We need the inner seal for the slot of a rodless air cylinder, 3,000 a year. It stands still while a yoke passes, pushing it 15 mm down into the bore. A saddle on each side of the yoke, 11 mm wide and crowned like the bore, presses it back up into the slot within 65 mm of the yoke's centre.

Heights are from the bore's axis:
- The bore's crown has a 32 mm radius and tops out at 13.4 mm.
- The slot's seat tapers from 14 mm wide at 12.6 mm to 8 mm wide at 15.6 mm.
- Above it the slot is 6.5 mm wide, up to a steel band at 18.8 mm.
- A 3 mm wide web on the yoke, and a 3.2 mm wide clamp tongue at each end, press on its top along the centreline.

The unit is 640 mm long; the tongues grip 21 to 24 mm from each end face. The slot stops 27 mm from each end face, and beyond it the seal lies in a 22 mm wide window. Pressure is up to 0.8 MPa, in greased air. The seal must stay up when there is no pressure.

The section is constant and must bend at every stroke, so I extrude it in TPU and cut it to length.

Its flanks copy the seat's taper, 14 to 8 mm wide, so pressure wedges them tight. The underside carries on the bore's 32 mm crown, which lets the piston seal run over it without a step.

Two ribs stand in the slot. They are 0.4 mm a side too wide for it near their tops, and that grip holds the belt up without air. Between them are 3.8 mm while they are free, enough for the 3 mm web and the 3.2 mm tongue. In the slot they spring in to 3.0 mm near their tops, but the web meets the belt below the slot and the tongue beyond its ends. The middle is 2.2 mm thick.

The wave has 40 mm radii at its feet. The rib tops lie 5.4 mm outside the underside there, so they stretch 5.4 / 40 = 14% more than it does. An elastomer takes that; a stiff plastic would not. The belt is straight when free, and ends 18 mm from each end face, so that all of the tongue's grip lies on it.

The model, in FreeCAD:

```python
"""Seal belt, drawn as it lies, with its wave at the yoke; straight, it is 608.6 mm long.

z = 0 is 22 mm below the bore's axis, and y = 0 is the unit's middle. The table rides on the yoke and shares its centre, here at y = 18.
"""

import FreeCAD as App
import Part
from FreeCAD import Vector
from math import atan, cos, radians, sin, sqrt, tan

STROKE = 400
END_TO_TABLE = 120                    # end face to the table's centre at the end of the stroke
LENGTH = STROKE + 2 * END_TO_TABLE
TABLE_Y = 18
SLOPE = 14                            # of the bore's flanks
PLAY = 0.2                            # a side, between a moulding and its seat
BORE_Z, BORE_W, BORE_END_R, BORE_CROWN_R = 22, 62, 8.5, 32
BORE_END_X = BORE_W / 2 - BORE_END_R
BORE_HALF_H = (BORE_END_R - BORE_CROWN_R) / cos(radians(SLOPE)) + BORE_END_X * tan(radians(SLOPE)) + BORE_CROWN_R
BORE_TOP = BORE_Z + BORE_HALF_H
BARREL_H = 41
SLOT_W = 6.5
SEAT_X, SEAT_TOP_X, SEAT_TOP_Z = 7, 4, 37.6       # the belt's tapered seat
SEAT_Z = BORE_TOP - BORE_CROWN_R + sqrt(BORE_CROWN_R**2 - SEAT_X**2)
BELT_END = 18
BAND_T = 0.2
BAND_Z = BARREL_H - BAND_T
BELT_SPAN, BELT_DROP = 65, 15
WAVE_FOOT_R = 40
RIB_OUT, RIB_IN, RIB_GRIP, RIB_LEAD = 3.1, 1.9, 0.4, 1.2            # the belt's guide ribs


def mirrored(half):
    """A whole outline from its right half, which runs upward."""
    return list(half) + [(-x, z) for x, z in reversed(half) if x]


def wave_points(span, rise, z):
    """Crest, turning point, middle of the foot's arc and foot (y, z) of a strip's line at height z."""
    angle = 2 * atan(abs(rise) / span)
    way = 1 if rise > 0 else -1

    def on_foot(a):
        return span - WAVE_FOOT_R * sin(a), z + way * WAVE_FOOT_R * (1 - cos(a))

    return (0, z + rise), on_foot(angle), on_foot(angle / 2), (span, z)


def strip_path(span, rise, z, short):
    """The belt's line from end to end, with its wave at the yoke."""
    crest, turn, middle, foot = wave_points(span, rise, z)
    end = LENGTH / 2 - short

    def before(p):
        return Vector(0, TABLE_Y - p[0], p[1])

    def after(p):
        return Vector(0, TABLE_Y + p[0], p[1])

    path = [
        Part.LineSegment(Vector(0, -end, z), before(foot)),
        Part.Arc(before(foot), before(middle), before(turn)),
        Part.Arc(before(turn), after(crest), after(turn)),
        Part.Arc(after(turn), after(middle), after(foot)),
        Part.LineSegment(after(foot), Vector(0, end, z)),
    ]
    return Part.Wire([c.toShape() for c in path])


def belt_section(y):
    """Its underside completes the bore, its flanks seat under the slot, and its ribs grip the slot
    and hold it up while there is no pressure. The ribs are drawn as extruded, before they spring in."""
    half = [(SEAT_X, SEAT_Z), (SEAT_TOP_X, SEAT_TOP_Z), (RIB_OUT, SEAT_TOP_Z), (SLOT_W / 2 + RIB_GRIP, BAND_Z - RIB_LEAD),
            (RIB_OUT - PLAY, BAND_Z), (RIB_IN, BAND_Z), (RIB_IN, SEAT_TOP_Z)]
    points = [Vector(x, y, z) for x, z in mirrored(half)]
    underside = Part.Arc(points[-1], Vector(0, y, BORE_TOP), points[0]).toShape()
    return Part.Wire(Part.makePolygon(points).Edges + [underside])


path = strip_path(BELT_SPAN, -BELT_DROP, BORE_TOP, BELT_END)
belt = path.makePipeShell([belt_section(BELT_END - LENGTH / 2)], True, False)

result = belt.removeSplitter()
Part.show(result)
```
